In a ward robot, this part ties two upright side plates together and carries the water dispenser's body; ten are needed a year. Measured from the centreline and a line midway between the side plates' slots, the 3 mm side plates have inner faces 374 mm apart and slots 20.3 x 4.3 mm at 60 mm ahead and behind; two posts take M4 screws at (±177, 36) behind, and the body's M5 bolts come down at (±80, 40) and (±80, 88), where a lift at the robot's handle pulls up to 210 N on each rear bolt. Waste hoses, 12 mm outside, pass at (-55, 18) and (-75, 18), cables at (-80, 64) through a 12 mm hole in the deck, a flat acrylic deck lies on top and ends 105 mm ahead, and nothing may reach more than 100 mm behind.

The plate must locate itself between the cheeks and give the bolts a metal thread. I laser-cut it from 4 mm aluminium, 374 x 202 mm. Two 20 mm tabs a side enter the slots, 379.7 mm over their ends, so they stay just inside the cheeks' outer faces.

The four 6.4 mm holes take M5 clinch nuts pressed in from below, which saves holding loose nuts under the plate. The two post holes are countersunk from above, because the deck must lie flat; the sink is 2.2 mm deep and leaves 1.8 mm of straight hole.

Four windows with 10 mm corners save weight. They stay clear of the bolts, so webs run past these toward the posts. A lift of the filled robot should prove those webs. The hose slot is 16 mm wide and the cable hole 16 mm, so that the metal edge stands back from what passes.

The model, in build123d:

```python
"""Deck plate."""

from build123d import *

SHEET = 3  # acrylic and aluminium plate
THIN = 1.2  # aluminium sheet between the plywood back and the rear posts
GAP = 0.3  # between cut pieces that slip past each other
CLEAR = {3: 3.4, 4: 4.5, 5: 5.5, 6: 6.6, 8: 8.4}  # ISO 273 clearance holes
SINK = 2.24  # ISO 10642 head, in thread diameters
HALF = 187  # from the middle to a cheek's inner face
CHEEK_X = HALF + SHEET  # outer face of an inner cheek
FRONT = -105
DECK_BACK = 97
DECK_PLATE_T = 4
TAB = 20  # width of the tabs in the cheeks
BACK_Y = 25  # face of the plywood back
PLY_T = 4
WALL_Y = BACK_Y + PLY_T
BAY_Y = WALL_Y + THIN  # front face of the rear posts
POST = 20
FRONT_POST_T = 8
REAR_POST_T = 12
FRONT_POST = (HALF - FRONT_POST_T / 2, FRONT + POST / 2)
REAR_POST = (HALF - POST / 2, BAY_Y + REAR_POST_T / 2)
DECK_TABS = (-60, 60)
TORSO_BOLTS = [(s * 80, y) for s in (1, -1) for y in (40, 88)]
DECK_CABLE, DECK_CABLE_D = (-80, 64), 12
DECK_HOSES, HOSE_HOLE = [(-55, 18), (-75, 18)], 14  # sump and overflow


def pierce(d, spots):
    """Round holes in the open sketch."""
    with Locations(*spots):
        Circle(d / 2, mode=Mode.SUBTRACT)


POST_FEET = [(s * x, y) for x, y in (FRONT_POST, REAR_POST) for s in (1, -1)]

with BuildPart() as plate:
    with BuildSketch():
        with Locations((0, FRONT)):
            Rectangle(2 * HALF, DECK_BACK - FRONT, align=(Align.CENTER, Align.MIN))
        with Locations(*[(0, y) for y in DECK_TABS]):
            Rectangle(2 * CHEEK_X - GAP, TAB)
        with Locations((0, -42)):  # windows under the deck
            RectangleRounded(98, 84, 10, mode=Mode.SUBTRACT)
        with Locations((120, -40), (-120, -40)):
            RectangleRounded(110, 88, 10, mode=Mode.SUBTRACT)
        with Locations((0, 58)):
            RectangleRounded(110, 46, 10, mode=Mode.SUBTRACT)
        SlotCenterPoint(((DECK_HOSES[0][0] + DECK_HOSES[1][0]) / 2, DECK_HOSES[0][1]), DECK_HOSES[0], HOSE_HOLE + 2, mode=Mode.SUBTRACT)
        pierce(DECK_CABLE_D + 4, [DECK_CABLE])  # wider than the acrylic's hole, which guards the cables
        pierce(6.4, TORSO_BOLTS)  # M5 clinch nuts
        pierce(CLEAR[4], POST_FEET[2:])
    extrude(amount=DECK_PLATE_T)
    with Locations(*[(x, y, DECK_PLATE_T) for x, y in POST_FEET[2:]]):
        CounterSinkHole(CLEAR[4] / 2, SINK * 4 / 2, counter_sink_angle=90)

result = plate.part
```
